On the steep nose of a pool robot's lid, a bright trim ring is to frame the thumb button. The button's outline is a smooth curve through (0, 0), (−0.5, 16), (−3, 27), (−9, 30), (−16, 25), (−20, 13) and (−21, 0), in mm aft and sideways, mirrored about the centre line. The button itself stays 0.6 inside that line, stands 0.8 proud of the skin and dips when pressed. The lid's opening is 1.72 outside the line, through a 3 mm wall. The skin is nearly level from side to side, but climbs from 221 mm above the pool floor at x = −23 to 233 at −16 and 250 at −1. Sun, chlorine and thumbs wear on it; 20,000 a year.

Bright trim at this volume is moulded ABS with chrome plating, since ABS plates well. The face that is glued is masked, so that the adhesive holds on plastic and not on chrome.

The ring fills the space between the two outlines: its inner wall is on the line, 0.6 mm clear of the moving button, and its outer wall is 1.6 mm further out, which leaves 0.12 for glue. It goes through the lid's full 3 mm and stands 1.2 mm proud, so it is 0.4 higher than the button and shields its edge.

Upright walls that meet so steep a skin would end in thin, sharp edges at the front. Two bowed cuts blunt them, one below at about 217 mm and one above at about 226 mm. The walls have 1 degree of draft, and a small flat at the rear takes the gate.

CAD program (CadQuery, mm):

```python
"""Button rim. X runs aft and Z up from the pool floor; the brief's (0, 0) lies at X = -137, Y = 0."""

import math
import cadquery as cq

WALL = 3
DRAFT = 1
DOME = (  # rings round X, from the top to the bottom
    ((-171, 0, 182), (-171, 30, 182), (-171, 55, 181), (-171, 64, 174), (-171, 50, 166), (-171, 0, 166)),
    ((-169, 0, 205), (-167, 51, 205), (-164, 96, 200), (-164, 111, 181), (-163, 80, 158), (-163, 0, 158)),
    ((-155, 0, 236), (-154, 56, 236), (-154, 113, 230), (-150, 140, 197), (-148, 100, 156), (-148, 0, 156)),
    ((-123, 0, 266), (-123, 61, 262), (-122, 125, 249), (-119, 153, 207), (-118, 105, 160), (-118, 0, 160)),
    ((-60, 0, 282), (-60, 61, 276), (-61, 126, 259), (-61, 159, 217), (-60, 105, 170), (-60, 0, 170)),
    ((20, 0, 283), (20, 56, 278), (20, 117, 265), (20, 147, 228), (20, 100, 175), (20, 0, 175)),
    ((85, 0, 278), (85, 49, 275), (85, 96, 266), (85, 121, 238), (85, 85, 180), (85, 0, 180)),
)
BADGE = ((-137, 0), (-137.5, 16), (-140, 27), (-146, 30), (-153, 25), (-157, 13), (-158, 0))
BADGE_RIM = 1.6
RIM_FOOT_Z = 217.1
RIM_CREST_Z = 226.4


def slope(degrees):
    return math.tan(math.radians(degrees))


def flipped(points, k=1):
    """The points backwards, with their k-th coordinate mirrored."""
    return [tuple(-v if i == k else v for i, v in enumerate(p)) for p in reversed(points)]


def whole(half):
    """A closed outline from its half at +Y."""
    return [*half, *(p for p in flipped(half) if p[1])]


def outline(points, z, grow=0):
    """A closed spline at height z through counterclockwise points, grown outward."""
    flat = [cq.Vector(*p, 0) for p in points]
    out = [(b - a).normalized().cross(cq.Vector(0, 0, 1)) for a, b in zip(flat[-1:] + flat[:-1], flat)]
    grown = [
        p + (a + b) * (grow / (1 + a.dot(b))) + cq.Vector(0, 0, z)
        for p, a, b in zip(flat, out, out[1:] + out[:1])
    ]
    way = ((grown[1] - grown[0]).normalized() + (grown[0] - grown[-1]).normalized()).normalized()
    loop = [*points, points[0]]
    steps = [sum(math.dist(a, b) for a, b in zip(loop[:k], loop[1:])) for k in range(len(loop))]
    edge = cq.Edge.makeSpline([*grown, grown[0]], tangents=[way, way], parameters=steps, scale=False)
    return cq.Wire.assembleEdges([edge])


def badge_prism(grow=0):
    """The badge's outline drawn upward, widening by the draft; it has its own size at Z = 240."""
    wires = [outline(whole(BADGE), z, grow + slope(DRAFT) * (z - 240)) for z in (205, 270)]
    return cq.Solid.makeLoft(wires, True)


def blend(points, t):
    """The place at t (0 to 1) on the clamped cubic B-spline of these control points."""
    spans = len(points) - 3
    knots = [0, 0, 0, *range(spans + 1), spans, spans, spans]
    t *= spans
    k = max(0, min(int(t), spans - 1))
    near = list(points[k:k + 4])
    for level in (1, 2, 3):
        for j in range(3, level - 1, -1):
            f = (t - knots[j + k]) / (knots[j + k + 4 - level] - knots[j + k])
            near[j] = near[j - 1] * (1 - f) + near[j] * f
    return near[3]


def sculpted(net, inset=0):
    """The smooth body of a net of control rings, with its surface moved inward by inset. Its ends are flat, square to X."""
    rings = [[cq.Vector(*p) for p in (*flipped(ring[1:2]), *ring, *flipped(ring[-2:-1]))] for ring in net]
    spans = len(net[0]) - 1

    def on_ring(ring, u):
        k = max(0, min(int(u), spans - 1))
        f = u - k
        weights = ((1 - f) ** 3, 3 * f**3 - 6 * f * f + 4, -3 * f**3 + 3 * f * f + 3 * f + 1, f**3)
        return sum((p * w for p, w in zip(ring[k:], weights)), cq.Vector()) * (1 / 6)

    def column(u):
        return [on_ring(ring, u) for ring in rings]

    def spot(u, v):
        here = blend(column(u), v)
        round_way = blend(column(u + 1e-3), v) - here
        return here - (blend(column(u), v + 1e-3) - here).cross(round_way).normalized() * inset

    grid = [[list(spot(k / 3, row / 24).toTuple()) for k in range(3 * spans + 1)] for row in range(25)]
    for points in grid:
        points[0][1] = points[-1][1] = 0
    levels = net[0][0][0] + inset, net[-1][0][0] - inset
    for points, level in zip((grid[0], grid[-1]), levels):
        for p in points:
            p[0] = level
    right = cq.Face.makeSplineApprox(
        [[cq.Vector(*p) for p in points] for points in grid], tol=0.04, minDeg=3, maxDeg=3
    )
    halves = [right, right.mirror("XZ")]
    ends = [
        cq.Face.makeFromWires(cq.Wire.assembleEdges([half.edges(end) for half in halves]))
        for end in ("<X", ">X")
    ]
    return cq.Solid.makeSolid(cq.Shell.makeShell([*halves, *ends]))


def badge_bow(z, rise, far):
    """All between a level and a bow from side to side that follows the button's front edge."""
    half = [(0, z), (13, z + 1.6), (23, z + 6), (27, z + rise)]
    return (
        cq.Workplane("YZ", origin=(-165, 0, 0))
        .spline([*flipped(half[1:], 0), *half])
        .lineTo(27, far)
        .lineTo(-27, far)
        .close()
        .extrude(17)
    )


def make_button_rim():
    gate = cq.Workplane(origin=(BADGE[0][0] + 1.4, 0, 230)).box(5.6, 60, 40, centered=(False, True, False))
    return (
        cq.Workplane(obj=sculpted(DOME, -1.2))
        .intersect(cq.Workplane(obj=badge_prism(BADGE_RIM)))
        .cut(cq.Workplane(obj=sculpted(DOME, WALL)))
        .cut(cq.Workplane(obj=badge_prism()))
        .cut(badge_bow(RIM_FOOT_Z, 8.6, 200))
        .cut(badge_bow(RIM_CREST_Z, 11, 260))
        .cut(gate)  # a flat for the gate
    )


result = make_button_rim()
```
